Two screws in the air outlet of a wall air conditioner sit in pockets that need a cover, flush with the sloping outlet floor and removable for service. Take the screw's axis at the pocket's flat end as datum. The pocket's floor lies 7.9 mm below the axis at the mouth and 7.6 at the end, and its roof 8.7 above at the mouth and 8.6 at the end. It narrows from 14.5 mm wide at the mouth to 13.9 at the end. The outlet floor crosses its mouth at 34 degrees, 28.3 mm in front of the end at the bottom and 3.5 mm at the top. The screw's head is 6.7 mm across and 2.9 high. Each side wall has a window from the end to 6.2 mm in front of it, 4.4 to 7.9 mm below the axis. The air is cold and damp; 400,000 are needed a year.

A wedge fills the pocket and carries the floor's slope across it. It is injection moulded in HIPS and hollow, open below and behind, so the screw's head fits inside and the core pulls straight out. The sloping face is about 1.8 mm thick and the cheeks about 1.4.

The cheeks are free along their lower and rear edges, so they can spring inward. Each has a barb that stands 0.8 mm proud and catches about 0.6 mm behind the edge of the window. The barb's rear ramp is long, for easy entry. Its front ramp is 34 degrees to the direction of pull rather than square, so the cap cams out whole when prised. A notch 6 mm wide in the lower front edge is for the screwdriver. It runs 5 mm back, right through the sloping face into the hollow, and leaves 1.6 mm of room over the pocket's floor, so that a blade 1 mm thick gets behind the face. A notch 2 mm deep would give no hold: it would end at a plain wall, 1.3 mm short of the hollow, with only 0.5 mm of room beneath. Between 0.1 and 0.4 mm of room on each side keeps the cap from jamming sideways. Above and below, 0.2 mm is left at the pocket's end. A cap 0.3 mm taller would leave only 0.05 mm at each, less than the scatter of the two mouldings, and could jam there.

CAD program (OpenSCAD, mm):

```openscad
// Screw cap. A wedge that lies flush in the outlet's floor, with a slot to prise it out.
//
// The screw's axis meets the pocket's flat end at (0, -76, 18); the mouth is toward -Y, and +Z is up.

$fn = 96;

SEAM = -73;
FRAME_WALL = 3;
DRAFT = 0.6;
CAP_W = 14;
CAP_Z = [10, 27];
SILL = [SEAM, 31];
LIP = [-108, 7.6];
eps = 0.1;

low = CAP_Z[0] + 0.55;
high = CAP_Z[1] - 0.55;
back = SEAM - FRAME_WALL - 0.1;
half = CAP_W / 2 - 0.2;
front = on_floor(low)[0];

// The point of the outlet's floor at this height, or so far under it.
function on_floor(z, under = 0) =
    [LIP[0] + (z - LIP[1]) * (SILL[0] - LIP[0]) / (SILL[1] - LIP[1]), z - under];

// An outline in (y, z), run along x.
module prism(outline, width) {
    rotate([90, 0, 90])
        linear_extrude(height = width, center = true)
            polygon(outline);
}

// A block that narrows by the draft toward +Z.
module block(width, ys, zs) {
    depth = ys[1] - ys[0];
    height = zs[1] - zs[0];
    narrowing = 2 * height * tan(DRAFT);
    translate([0, (ys[0] + ys[1]) / 2, zs[0]])
        linear_extrude(height = height, scale = [1 - narrowing / width, 1 - narrowing / depth])
            square([width, depth], center = true);
}

module cap_room() {
    outline = [
        on_floor(CAP_Z[0], 2.2),
        [SEAM, CAP_Z[0] - 2.2],
        [SEAM, CAP_Z[1] - 2.2],
        on_floor(CAP_Z[1], 2.2)
    ];
    intersection() {
        prism(outline, CAP_W);
        block(CAP_W - 3, [LIP[0], 0], [0, 30]);
    }
}

module cap() {
    difference() {
        intersection() {
            prism([on_floor(low - eps), [back + 1, low - eps], [back + 1, high], on_floor(high)], CAP_W);
            block(2 * half, [front - 1, back], [low, high + eps]);
        }
        cap_room();
        // right through into the hollow, so that a blade gets behind the face
        block(6, [front - 1, front + 5], [low - 1, low + 4]);
    }
}

// the barbs are ramped both ways, so that the cap comes out whole
module barb() {
    translate([0, 0, low])
        linear_extrude(height = 2.5)
            polygon([
                [half - 1, SEAM - 9.5],
                [half - 0.2, SEAM - 9.5],
                [half + 0.8, SEAM - 8],
                [half - 0.2, back - 0.5],
                [half - 1, back - 0.5]
            ]);
}

union() {
    cap();
    barb();
    mirror([1, 0, 0]) barb();
}
```
